Two hoses rise behind a robot's frame and need a hold halfway up.

- Datum: the right-hand one of two M8 threads in the frame's flat, upright rear face. The other is 24 mm to its left, at the same height.
- The hoses are 22 mm across and run vertically, side by side. Their centres lie 78 and 104 mm behind the face, and 44 mm to the right of the datum.
- They must be strapped so that they can be changed without taking the holder off.
- Pull from the moving hoses: up to 100 N sideways.
- Welding fume and wash-down.
- 1,000 a year.

The frame's face and the row of hoses stand square to each other, so one bend joins them. The bracket is an angle of 4 mm steel sheet, 28 mm wide, laser-cut, folded and painted black. No tool has to be made for it.

The short leg lies on the frame, with two 9 mm holes for the M8 screws. The long leg runs back 130 mm from the face, beside the hoses and 3 mm from them. Its two 6 mm holes are 57 and 120 mm behind the face. The hoses fill the space from 67 to 115 mm, so a strap across both is screwed down on either side of them.

A pull of 100 N acts about 89 mm from the short leg. At the first screw hole, where 19 mm of width is left, it causes 100 × 89 / 51 mm³ = about 175 MPa, below the steel's 235.

The model, in CadQuery:

```python
"""Hose bracket.

X points forward, Y to the left and Z up. The brief's datum, the right-hand thread in the frame's face, is at (102, 62, 710).
"""

import cadquery as cq

LOOSE = {5: 6, 8: 9}  # clearance holes in folded sheet
BRACKET_SHEET = 4
HOSE_BRACKET = [(100, 100), (100, 34), (-28, 34)]
HOSE_BRACKET_LEVELS = (696, 724)
HOSE_BRACKET_SCREWS = [(62, 710), (86, 710)]
HOSE_STRAPS = [(-18, 710), (45, 710)]


def folded(middle, thickness, bottom, top):
    """An L of sheet with a square bend, from its middle line; the inside radius is one thickness."""
    (_, y_end), (x, y), (x_end, _) = middle
    t = thickness / 2
    outside, inside = (x + t, y - t), (x - t, y + t)
    return (
        cq.Workplane("XY", origin=(0, 0, bottom))
        .polyline([(x + t, y_end), outside, (x_end, y - t), (x_end, y + t), inside, (x - t, y_end)])
        .close()
        .extrude(top - bottom)
        .edges(cq.selectors.NearestToPointSelector((*inside, (bottom + top) / 2)))
        .fillet(thickness)
        .edges(cq.selectors.NearestToPointSelector((*outside, (bottom + top) / 2)))
        .fillet(2 * thickness)
    )


screw_holes = (
    cq.Workplane("YZ", origin=(90, 0, 0))
    .pushPoints(HOSE_BRACKET_SCREWS)
    .circle(LOOSE[8] / 2)
    .extrude(20)
)
strap_holes = (
    cq.Workplane("XZ", origin=(0, 45, 0))
    .pushPoints(HOSE_STRAPS)
    .circle(LOOSE[5] / 2)
    .extrude(20)
)

bracket = folded(HOSE_BRACKET, BRACKET_SHEET, *HOSE_BRACKET_LEVELS).cut(screw_holes).cut(strap_holes)

result = bracket
```
